This is the body of a small splash-proof servo actuator (800 a year), and it passes 4.8 N m, 200 N of thrust and 15 N m of tilt to the machine. Measured rearwards from the machine's mounting face in mm, it meets a 49 H7 bore ahead of the face and four M3 bolts from behind on a 58 circle; a 44.99 bearing ring seated at 6.2, drawn in by six M2 screws at radius 20.7, with gear parts up to 33 across behind it; an 11 x 2 shaft seal at 10; a 12 x 3.5 rotor bearing at 13, with a 0.5 spring washer ahead; a 36 x 6 stator at 16.6; a 45.01 bearing plate at 24.7; and a sealed rear cover at 24.5. Ring, rotor bearing and plate, which carries the rotor's other bearing, must be closely coaxial: the bearing's seat within a zone of 0.011 about the ring's, the plate's within 0.013. Ten wires come in from a connection box standing 25 above the axis. Six M2 screw heads on a 25.5 circle stand out of the gear, back to 11.8. Four M2 screws hold the plate, four more the cover and three M2.5 the box, and a 2 mm dowel each clocks ring, plate and cover.

The stator's heat has to reach the machine, which points to aluminium, so I turn 6061-T6 bar at both ends, mill it and anodise it. The bores for ring, rotor bearing and plate are masked, since a layer of 0.01 would close them by as much, and so are the box's three screw seats, which earth the cable shield. The bores for bearing ring and rotor bearing are cut in one chucking, since their coaxiality centres the gear. It is done from the front, with a back-boring bar through the 9.8 hole ahead of the bearing's seat. The plate's bore centres the gear too, but needs a second chucking, trued on the ring's bore to keep within its 0.013.

The flange is 50 square and 10 thick. Behind it four corner reliefs with R5 inside leave room for the bolt heads. The 49 pilot has a 2 mm wall round the ring, and 1.25 mm at the O-ring groove.

A 4 mm wall between gear and motor holds the shaft seal. A boss on its rear lengthens the bearing seat. At the back, a thin rim of 46.5 outside and 45 inside centres the bearing plate within and the cover with its O-ring without. The wires drop through a 14 x 9.2 slot, then run back through a curved way over the stator.

The model, in FreeCAD:

```python
"""Housing.

x points up to the connection box, and z to the rear from the front of the pilot: the machine's mounting face lies at z = 5.
Stations named _AT count from the actuator's output face, at z = -8.
"""

import FreeCAD as App
import Part
from FreeCAD import Vector
from math import cos, radians, sin, tan

SQUARE = 50
CORNER_D = 66
MOUNT_PCD, MOUNT_D, MOUNT_SINK = 58, 3.4, 4.2
SIDE_W, SIDE_EDGE_R, TOP_W, TOP_EDGE_R, RELIEF_R = 33, 2, 31, 1.6, 5
LEAD_IN, EDGE = 0.3, 0.2
SLIP = 0.03
SNUG = 0.005
M2, M2_CORE, M2_PITCH, M2_CLEAR, M2_HEAD = 2, 1.6, 0.4, 2.2, 4.2
M25 = 2.5
M25_CORE = 2.05
M25_PITCH = 0.45
DOWEL_D = 2
DOWEL_CORE = 1.9
POINT = tan(radians(31))  # slope of a 118 degree drill point
RING_AT = 3
RING_D, RING_L = 45, 16.2
RING_SCREW_R, RING_SCREW_ANGLES, RING_SCREW_L, RING_SCREW_IN = 20.7, (45, 90, 135, 225, 270, 315), 20, 3
RING_DOWEL_ANGLE = 180
HOUSING_AT, PILOT_D, PILOT_L, FLANGE_L, HOUSING_L = 8, 49, 5, 10, 29.5
GLAND_DEPTH = 0.75
GLAND_W = 1.4
RING_SEAT_L = RING_AT + RING_L - HOUSING_AT
WALL_L, WEB_D, WEB_L, BOSS_OUT_D, BOSS_OUT_L = 4, 9.8, 0.5, 22, 2.1
SHAFT_SEAL_D = 11
SHAFT_SEAL_L = 2
GEAR_ROOM_D, GEAR_GAP, HEAD_POCKET_L = 33.6, 0.2, 2.2  # room for the circular spline and the heads of its screws
COIL_ROOM_D, PLATE_D, RIM_D, RIM_L = 34, 45, 46.5, 2.7  # the rim pilots the bearing plate inside, and the cover and its O-ring outside
WAY_R, WAY_W, WAY_ANGLE, WAY_L = 20.5, 3.6, 20, 5.5  # cable way to the boards, wide enough for the plugs
SLOT_AT, SLOT_L, SLOT_W, SLOT_DEPTH, SLOT_R = 29.8, 9.2, 14, 6, 2  # cable way to the box
SPLINE_L = 3.6
SPLINE_PCD = 25.5
SPLINE_SCREW_ANGLES = (45, 90, 135, 225, 270, 315)
STATOR_D = 36
STATOR_L = 6
STATOR_AT = 29.6
COIL_ROOM_L = 2.1
BEARING_D = 12
BEARING_SEAT_D = BEARING_D + SNUG
PLATE_SCREW_R = 20.2
PLATE_SCREW_ANGLES = (67.5, 112.5, 247.5, 292.5)
PLATE_DOWEL_ANGLE = 157.5
COVER_SCREW_X = 13.5
COVER_SCREW_Y = 22
COVER_DOWEL = (-22.4, 13)
BOX_H = 14
BOX_AT = 29.5
BOX_GAP = 1
GASKET_W = 2
GASKET_SEAT = 0.8
GASKET_PLAY = 0.1
BOX_SCREWS, BOX_SCREW_L = ((-11.8, 0), (11.8, 0), (0, -8.5)), 20
SPLINE_AT = RING_AT + RING_L
WALL_AT = SPLINE_AT + SPLINE_L + GEAR_GAP
PLATE_AT = STATOR_AT + STATOR_L + COIL_ROOM_L
RING_SCREW_AT = SPLINE_AT - RING_SCREW_IN + RING_SCREW_L


def polar(r, angles):
    return [(r * cos(radians(a)), r * sin(radians(a))) for a in angles]


def spaced(count, first=0):
    return [first + 360 * k / count for k in range(count)]


def corners(x, y):
    return [(x, y), (-x, y), (-x, -y), (x, -y)]


RING_SCREWS = polar(RING_SCREW_R, RING_SCREW_ANGLES)
SPLINE_SCREWS = polar(SPLINE_PCD / 2, SPLINE_SCREW_ANGLES)
PLATE_SCREWS = polar(PLATE_SCREW_R, PLATE_SCREW_ANGLES)
RING_DOWEL, PLATE_DOWEL = polar(PLATE_SCREW_R, (RING_DOWEL_ANGLE, PLATE_DOWEL_ANGLE))
COVER_SCREWS = corners(COVER_SCREW_X, COVER_SCREW_Y)
HOUSING_TAP_L, HOUSING_DOWEL_L = 5, 3.6
BOX_TAP_L = BOX_SCREW_L - BOX_H - BOX_GAP + 2 * M25_PITCH


def turned(points):
    """A turned shape, from the (diameter, z) corners of its half section."""
    corner_points = [Vector(d / 2, 0, z) for d, z in points]
    half = Part.Face(Part.makePolygon(corner_points + corner_points[:1]))
    return half.revolve(Vector(0, 0, 0), Vector(0, 0, 1), 360)


def drilled(d, depth, core=None, core_depth=None, sink=None):
    """A blind hole that goes down from z = 0: d to depth, then the drill's core and point, with a countersunk mouth."""
    core, core_depth, sink = core or d, core_depth or depth, sink or d + 2 * EDGE
    step = [(d, -depth), (core, -depth)] if core < d else []
    return turned([(0, 0), (sink, 0), (d, (d - sink) / 2), *step, (core, -core_depth), (0, -core_depth - core / 2 * POINT)])


def tapped(d, core, pitch, depth, sink=None):
    return drilled(d, depth, core, depth + 2 * pitch, sink)


def reamed(depth):
    return drilled(DOWEL_D + SLIP, depth + 0.2, DOWEL_CORE, depth + 0.8)


def front(z, places):
    """Places of holes that enter from the front."""
    return [App.Placement(Vector(x, y, z), App.Rotation(Vector(1, 0, 0), 180)) for x, y in places]


def rear(z, places):
    return [App.Placement(Vector(x, y, z), App.Rotation()) for x, y in places]


def cut_holes(shape, hole, places):
    for place in places:
        shape = shape.cut(hole.transformed(place.toMatrix()))
    return shape


def body(z, length):
    """The square with its four corner reliefs, which leave room for the mounting bolts."""
    shape = Part.makeBox(SQUARE, TOP_W, length, Vector(-SQUARE / 2, -TOP_W / 2, z))
    shape = shape.fuse(Part.makeBox(SIDE_W, SQUARE, length, Vector(-SIDE_W / 2, -SQUARE / 2, z))).removeSplitter()
    for r, x, y in (
        (TOP_EDGE_R, SQUARE / 2, TOP_W / 2),
        (SIDE_EDGE_R, SIDE_W / 2, SQUARE / 2),
        (RELIEF_R, SIDE_W / 2, TOP_W / 2),
    ):
        edges = [e for e in shape.Edges
                 if abs(abs(e.CenterOfMass.x) - x) < 0.01 and abs(abs(e.CenterOfMass.y) - y) < 0.01]
        shape = shape.makeFillet(r, edges)
    return shape


def slot(depth, margin=0):
    """The cable way under the box, grown by a margin."""
    w, l = SLOT_W + 2 * margin, SLOT_L + 2 * margin
    shape = Part.makeBox(depth, w, l, Vector(SQUARE / 2 - depth, -w / 2, SLOT_AT - HOUSING_AT - l / 2))
    return shape.makeFillet(SLOT_R + margin, [e for e in shape.Edges if e.BoundBox.XLength > depth / 2])


def arc_slot(r, w, angle, z):
    """Face of a slot with round ends along an arc about the z axis, from -angle to angle."""
    def at(radius, a):
        return Vector(radius * cos(radians(a)), radius * sin(radians(a)), z)

    inner, outer = r - w / 2, r + w / 2
    s, c = w / 2 * sin(radians(angle)), w / 2 * cos(radians(angle))
    arcs = [
        Part.Arc(at(outer, -angle), at(outer, 0), at(outer, angle)),
        Part.Arc(at(outer, angle), at(r, angle) + Vector(-s, c, 0), at(inner, angle)),
        Part.Arc(at(inner, angle), at(inner, 0), at(inner, -angle)),
        Part.Arc(at(inner, -angle), at(r, -angle) + Vector(-s, -c, 0), at(outer, -angle)),
    ]
    return Part.Face(Part.Wire([a.toShape() for a in arcs]))


wall, floor = WALL_AT - HOUSING_AT, WALL_AT + WALL_L - HOUSING_AT
web, boss, seat = wall + SHAFT_SEAL_L, floor + BOSS_OUT_L, PLATE_AT - HOUSING_AT
gland_d, stack, top = RING_D + 2 * GLAND_DEPTH, STATOR_AT - HOUSING_AT, HOUSING_L + RIM_L

# Pilot and square flange
housing = turned([(0, 0), (PILOT_D - 2 * LEAD_IN, 0), (PILOT_D, LEAD_IN), (PILOT_D, PILOT_L), (CORNER_D - 2 * LEAD_IN, PILOT_L),
                  (CORNER_D, PILOT_L + LEAD_IN), (CORNER_D, PILOT_L + FLANGE_L), (0, PILOT_L + FLANGE_L)])
housing = housing.common(Part.makeBox(SQUARE, SQUARE, 2 * HOUSING_L, Vector(-SQUARE / 2, -SQUARE / 2, -HOUSING_L)))
housing = housing.fuse(body(PILOT_L + FLANGE_L, HOUSING_L - PILOT_L - FLANGE_L)).removeSplitter()
mount_hole = turned([(0, 0), (MOUNT_SINK, 0), (MOUNT_D, (MOUNT_D - MOUNT_SINK) / 2), (MOUNT_D, -FLANGE_L), (0, -FLANGE_L)])
housing = cut_holes(housing, mount_hole, front(PILOT_L, polar(MOUNT_PCD / 2, spaced(4, 45))))

# Rim for the bearing plate and the cover
rim = turned([(0, HOUSING_L), (RIM_D, HOUSING_L), (RIM_D, top - EDGE), (RIM_D - 2 * EDGE, top), (0, top)])
housing = housing.fuse(rim).removeSplitter()

# Seats of O-ring, bearing ring, shaft seal, rotor bearing, stator and bearing plate
seats = turned([(0, 0), (gland_d + 2 * EDGE, 0), (gland_d, EDGE), (gland_d, GLAND_W), (RING_D + 2 * EDGE, GLAND_W), (RING_D, GLAND_W + EDGE),
                (RING_D, RING_SEAT_L), (GEAR_ROOM_D + 2 * LEAD_IN, RING_SEAT_L), (GEAR_ROOM_D, RING_SEAT_L + LEAD_IN), (GEAR_ROOM_D, wall),
                (SHAFT_SEAL_D + 2 * LEAD_IN, wall), (SHAFT_SEAL_D, wall + LEAD_IN), (SHAFT_SEAL_D, web), (WEB_D, web), (WEB_D, web + WEB_L),
                (BEARING_SEAT_D, web + WEB_L), (BEARING_SEAT_D, boss - LEAD_IN), (BEARING_SEAT_D + 2 * LEAD_IN, boss), (BOSS_OUT_D, boss), (BOSS_OUT_D, floor),
                (COIL_ROOM_D, floor), (COIL_ROOM_D, stack), (STATOR_D, stack), (STATOR_D, seat - LEAD_IN), (STATOR_D + 2 * LEAD_IN, seat),
                (PLATE_D, seat), (PLATE_D, top - EDGE), (PLATE_D + 2 * EDGE, top), (0, top)])
housing = housing.cut(seats)

# Screws and dowels
head_pocket = Part.makeCylinder(M2_HEAD / 2, HEAD_POCKET_L, Vector(0, 0, -HEAD_POCKET_L))
housing = cut_holes(housing, head_pocket, front(wall, SPLINE_SCREWS))
housing = cut_holes(housing, reamed(HOUSING_DOWEL_L), front(RING_SEAT_L, [RING_DOWEL]))
bore_l = HOUSING_AT + top - RING_SCREW_AT
ring_hole = turned([(0, 0), (M2_HEAD, 0), (M2_HEAD, -bore_l), (M2_CLEAR, -bore_l), (M2_CLEAR, RING_SEAT_L - top), (0, RING_SEAT_L - top)])
housing = cut_holes(housing, ring_hole, rear(top, RING_SCREWS))
housing = cut_holes(housing, tapped(M2, M2_CORE, M2_PITCH, HOUSING_TAP_L), rear(seat, PLATE_SCREWS) + rear(HOUSING_L, COVER_SCREWS))
housing = cut_holes(housing, reamed(HOUSING_DOWEL_L), rear(seat, [PLATE_DOWEL]) + rear(HOUSING_L, [COVER_DOWEL]))
box_places = [App.Placement(Vector(SQUARE / 2, x, BOX_AT + y - HOUSING_AT), App.Rotation(Vector(0, 1, 0), 90)) for x, y in BOX_SCREWS]
housing = cut_holes(housing, tapped(M25, M25_CORE, M25_PITCH, BOX_TAP_L), box_places)

# Cable way: down from the box through the gasket's seat, then back over the stator
housing = housing.cut(slot(GASKET_SEAT, GASKET_W + GASKET_PLAY))
housing = housing.cut(slot(SLOT_DEPTH))
way = arc_slot(WAY_R, WAY_W, WAY_ANGLE, seat)
housing = housing.cut(way.extrude(Vector(0, 0, -WAY_L)))

result = housing.removeSplitter()
Part.show(result)
```
